On each flank of a robot vacuum an infrared distance sensor looks out through the bumper to follow walls. This part closes the opening in front of it against dust and must let the infrared light through while hiding the sensor. The datum is the centre of the opening on the bumper's inner wall, which is curved to a radius of about 170.6 mm and leans in by 1.6 degrees toward the top. The wall is 2.6 mm thick, and the opening is round-ended, about 30 mm high and 17 mm wide. The sensor has two 5 mm apertures, one above the other and 12 mm apart, 10 mm behind the datum. As the bumper moves and floats, 7 mm of that stays free. Furniture rubs along the bumper. The same piece should serve left and right, so 80,000 are needed a year.

Polycarbonate coloured with infrared-passing dyes looks black and still lets infrared light through, so the window is moulded from it in one piece. The usual black grades won't do: their carbon black blocks infrared too.

A flat pane flush with the bumper would be scratched by every chair leg. I make it a cup instead: its floor's outer face lies about 5.5 mm behind the bumper's outer face, where furniture can't rub it. The floor is flat and 1.2 mm thick throughout, so both light paths cross the same thickness. The recess is 30 by 17 mm, like the opening, and frames both apertures.

A flange of 37 by 24 mm gives 3.5 mm all round for adhesive. Its face is cut to the bumper's curve and lean, so the glue line stays thin. The cup reaches about 4 mm behind the wall. It is symmetrical from side to side, so one mould serves both flanks.

The part in build123d (millimetres):

```python
"""Side window. A dark cup behind the oval opening; z runs out through the bumper, y runs up.
The origin is the middle of the cup's back, 4.1 mm behind the datum on the bumper's inner wall."""

from math import cos, radians, sin
from build123d import *

LEFT, RIGHT = SIDES = (-1, 1)
WALL = 2.0
DRAFT = 1.0
SHOULDER_Z = 73
RIM_Z = 79.5
BUMPER_R = 174
SHOULDER_R = 172.5
RIM_R = 166
OVAL_ANGLE, OVAL_Z, OVAL_W, OVAL_H = 78, 47, 17, 30
CUT, KEEP = Mode.SUBTRACT, Mode.INTERSECT


def polar(angle, r, side=RIGHT):
    return (-r * cos(radians(angle)), side * r * sin(radians(angle)))


def outward(angle, r, side, z=0):
    """A place on the body's rim whose x axis points out."""
    return Location((*polar(angle, r, side), z), (0, 0, 180 - side * angle))


def slot(length, width, at=(0, 0), turn=0):
    with BuildSketch() as s:
        with Locations(at):
            SlotOverall(length, width, rotation=turn)
    return s.sketch


def outline(*points):
    """A polygon; a third number rounds that corner."""
    if sum(a[0] * b[1] - a[1] * b[0] for a, b in zip(points, points[1:] + points[:1])) < 0:
        points = points[::-1]
    with BuildSketch() as s:
        Polygon(*[p[:2] for p in points], align=None)
        for x, y, r in [p for p in points if len(p) == 3]:
            fillet(s.vertices().sort_by_distance((x, y, 0))[0], r)
    return s.sketch


def level_edges(shape, z):
    return shape.edges().filter_by(lambda e: all(abs((e @ t).Z - z) < 1e-4 for t in (0, 0.4, 1)))


def coved(solid, z, radius, way=1):
    """The solid with a cove round its foot, where it stands on a level face, or hangs from one."""
    ground = Solid.extrude(Face.make_rect(800, 800, Plane.XY.offset(z)), (0, 0, -way * 2 * WALL))
    standing = solid.fuse(ground).solid()
    return standing.fillet(radius, [e for e in level_edges(standing, z) if e.length < 799]).cut(ground).solid()


def slab(sketch, z0, z1, draft=0, on=Plane.XY, root=0, tip=0):
    """The sketch extruded from z0 to z1, its sides leaning in by the draft on the way.
    root: the radius that blends it into the face that it stands on. tip: the radius round its far end."""
    way, solids = 1 if z1 > z0 else -1, []
    for face in sketch.faces():
        solid = Solid.extrude(face.moved(Pos(0, 0, z0)), (0, 0, z1 - z0))
        if draft:
            solid = solid.draft([f for f in solid.faces() if abs(f.normal_at().Z) < 0.5], Plane((0, 0, z0), z_dir=(0, 0, way)), draft)
        if tip:
            solid = solid.fillet(tip, level_edges(solid, z1))
        if root:
            solid = coved(solid, z0, root, way)
        solids.append(solid.moved(on.location))
    return Part(solids) if len(solids) > 1 else solids[0]


def rise(sketch, z0, z1, draft=0, on=Plane.XY, root=0, tip=0):
    add(slab(sketch, z0, z1, draft, on, root, tip))


def sink(sketch, z0, z1, draft=0, on=Plane.XY, tip=0):
    add(slab(sketch, z0, z1, draft, on, tip=tip), mode=CUT)


def turned(*points):
    """A profile (radius, z) revolved about z."""
    return Solid.revolve(Plane.XZ * outline(*points).face(), 360, Axis.Z)


def bumper_skin(inset=0):
    """The bumper's outer body, less the inset; its shoulder falls away toward the nose."""
    drum = turned((0, 10), (BUMPER_R + 0.2 - inset, 10), (SHOULDER_R - inset, SHOULDER_Z - 0.4 * inset), (RIM_R - 3 - 1.4 * inset, RIM_Z + 3), (0, RIM_Z + 3))
    return drum & Pos(4, 0, 0) * turned((0, 5), (188.5 - inset, 5), (170 - inset, 86), (0, 86))


def side_window_place(side):
    """Upright against the bumper's drafted wall."""
    return outward(OVAL_ANGLE, 166.5, side, OVAL_Z) * Rot(0, 90, 0) * Rot(0, 0, 90)


with BuildPart() as p:
    rise(slot(OVAL_H + 2.6, OVAL_W + 2.6, turn=90), 4.4, 0, DRAFT)
    rise(slot(OVAL_H + 7, OVAL_W + 7, turn=90), 2.4, 5.2)
    sink(slot(OVAL_H, OVAL_W, turn=90), 5.2, 1.2, DRAFT)
    add(side_window_place(LEFT).inverse() * bumper_skin(2.65), mode=KEEP)

result = p.part
```
